This gear sits on a servo motor's shaft and drives the large gear that turns a robot about its column. The large gear has 125 teeth of module 2 and 20° pressure angle, is 24 mm wide, and runs 157 mm from the motor's axis. The shaft is 35 mm thick and 50 mm long from its 43 mm shoulder, with a 10 × 8 × 40 mm key. The large gear's faces lie 26 and 50 mm from that shoulder. A 42 mm washer and an M10 screw in the shaft's end clamp the part against the shoulder. It goes in together with the motor, through a 114.3 mm bore. It runs in grease at up to 3,250 rpm, reverses all day, and carries up to 60 N m when the motor's brake holds. Yearly need: 300.

The centre distance settles the teeth: 2 × 157 / 2 − 125 = 32. The tip diameter is 68 mm, which passes the motor's bore easily.

I make the toothed part 28 mm wide, 2 mm more than the large gear on each side, so that its full width stays in mesh if the parts stack up a little differently. At 60 N m the tooth force is 60 / 0.032 = 1,875 N, and root bending, with a form factor of 2.75, is 1,875 × 2.75 / (24 × 2) = 107 MPa. Case-hardened 16MnCr5 suits that, and the constant reversing. The teeth are cut 0.1 mm thin for backlash.

A 52 mm hub reaches back to the shaft's shoulder and leaves 4.6 mm of wall at the keyway's corners. The whole part is 52 mm long, 2 mm longer than the shaft, so the washer clamps the gear and not the shaft's end.

The blank is turned, hobbed, broached and hardened, and the bore is ground last.

The part in build123d (millimetres):

```python
"""Pinion. Its toothed end, where the washer bears, lies on z = 0; its hub meets the shaft's shoulder at z = 52."""

import math
from typing import NamedTuple
from build123d import *

def polar(start, length, angle):
    return (start[0] + length * math.cos(math.radians(angle)), start[1] + length * math.sin(math.radians(angle)))


def ring(circle, count, z, centre=(0, 0), start=0):
    return [(*polar(centre, circle / 2, start + 360 * k / count), z) for k in range(count)]


UP = (0, 0, 1)
ON_FLOOR = (Align.CENTER, Align.CENTER, Align.MIN)
LEAD_IN = 0.8


class Servo(NamedTuple):
    """An AC servo motor; its flange lies on z = 0 and its shaft points down."""

    flange: tuple  # square, thickness
    pilot: float
    pilot_high: float
    screws: tuple  # size, circle
    shaft: tuple  # diameter, length, end thread
    key: tuple  # DIN 6885: width, height, length, depth in the shaft
    rotor: float
    ends: tuple  # of stator, brake and encoder
    encoder: float
    leads: int  # the way along y that its angled plugs are turned

    def screw_ring(self, z):
        return ring(self.screws[1], 4, z, start=45)

    def plugs(self):
        """Where the power lead and the encoder lead leave."""
        return [(self.flange[0] / 2 + PLUG_OUT, self.leads * PLUG_LONG, self.ends[0] - 25), (self.encoder / 2 + PLUG_OUT, self.leads * PLUG_LONG, self.ends[2] - 20)]


BIG_SERVO = Servo((180, 18), 114.3, 3.2, (12, 200), (35, 58, 10), (10, 8, 40, 5), 104, (205, 255, 295), 130, -1)
SHAFT_SHOULDER, PLUG_OUT, PLUG_LONG = 8, 16, 34
MODULE = 2
PINION_TEETH = 32
BACKLASH = 0.1
MOTOR_SEAT = 240
PINION_FOOT, PINION_WIDE, PINION_HUB = 180, 28, 52


def outline(corners):
    """A sketch through corners (x, y), or (x, y, radius) where they are round."""
    with BuildSketch() as sketch:
        Polygon(*[corner[:2] for corner in corners], align=None)
        for x, y, *radius in corners:
            if radius:
                fillet(sketch.vertices().sort_by_distance((x, y, 0))[0], radius[0])
    return sketch.sketch


def turned(profile):
    """A round body about z from corners (radius, z)."""
    with BuildPart() as part:
        revolve(Plane.XZ * outline(profile), Axis.Z)
    return part.part


def steps(*rows):
    """A turned profile from rows (diameter, from, to): up the outside, then down the bore, if there is one."""
    corners = [(d / 2, z) for d, *ends in rows for z in ends]
    return corners if rows[-1][2] < rows[-1][1] else [*corners, (0, rows[-1][2]), (0, rows[0][1])]


def broken(profile, edge=LEAD_IN):
    """The same profile with a chamfer on each square outer corner."""
    corners, points = [], [Vector(p) for p in profile]
    for before, here, after in zip(points[-1:] + points, points, points[1:] + points[:1]):
        come, go = here - before, after - here
        size = min(edge, come.length / 3, go.length / 3)
        square = here.X > 0 and come.normalized().cross(go.normalized()).Z > 0.99
        corners += [here - come.normalized() * size, here + go.normalized() * size] if square else [here]
    return [(p.X, p.Y) for p in corners]


def toothed(count):
    """The outline of a spur gear with 20 degree involute teeth; a tooth lies on +x."""
    pitch = MODULE * count / 2
    base, root, tip = pitch * math.cos(math.radians(20)), pitch - 1.25 * MODULE, pitch + MODULE

    def half(r):
        roll, mesh = math.acos(min(base / r, 1)), math.radians(20)
        return math.degrees((math.pi * MODULE / 2 - BACKLASH) / (2 * pitch) + math.tan(mesh) - mesh - math.tan(roll) + roll)

    edges = []
    for k in range(count):
        rise, fall, following = [[polar((0, 0), r, 360 * tooth / count + way * half(r)) for r in (root, pitch, tip)] for tooth, way in ((k, -1), (k, 1), (k + 1, -1))]
        edges += [Edge.make_three_point_arc(*rise), Edge.make_line(rise[2], fall[2]), Edge.make_three_point_arc(*fall[::-1]), Edge.make_line(fall[0], following[0])]
    return Face(Wire(edges))


PINION_LONG = MOTOR_SEAT - SHAFT_SHOULDER - PINION_FOOT
PINION_BLANK = broken(steps((MODULE * (PINION_TEETH + 2), 0, PINION_WIDE), (PINION_HUB, PINION_WIDE, PINION_LONG), (BIG_SERVO.shaft[0], PINION_LONG, 0)), 0.5)


def tooth_gaps(count, wide):
    with BuildPart() as gaps:
        Cylinder(MODULE * (count + 4) / 2, wide, align=ON_FLOOR)
        extrude(toothed(count), wide, dir=UP, mode=Mode.SUBTRACT)
    return gaps.part


def keyway_reach(servo):
    """From the axis to the floor of a hub's keyway: DIN 6885."""
    return servo.shaft[0] / 2 + servo.key[1] - servo.key[3] + 0.3


with BuildPart() as pinion:
    add(turned(PINION_BLANK))
    add(tooth_gaps(PINION_TEETH, PINION_WIDE), mode=Mode.SUBTRACT)
    Box(keyway_reach(BIG_SERVO), BIG_SERVO.key[0], PINION_LONG, align=(Align.MIN, Align.CENTER, Align.MIN), mode=Mode.SUBTRACT)

result = pinion.part
```
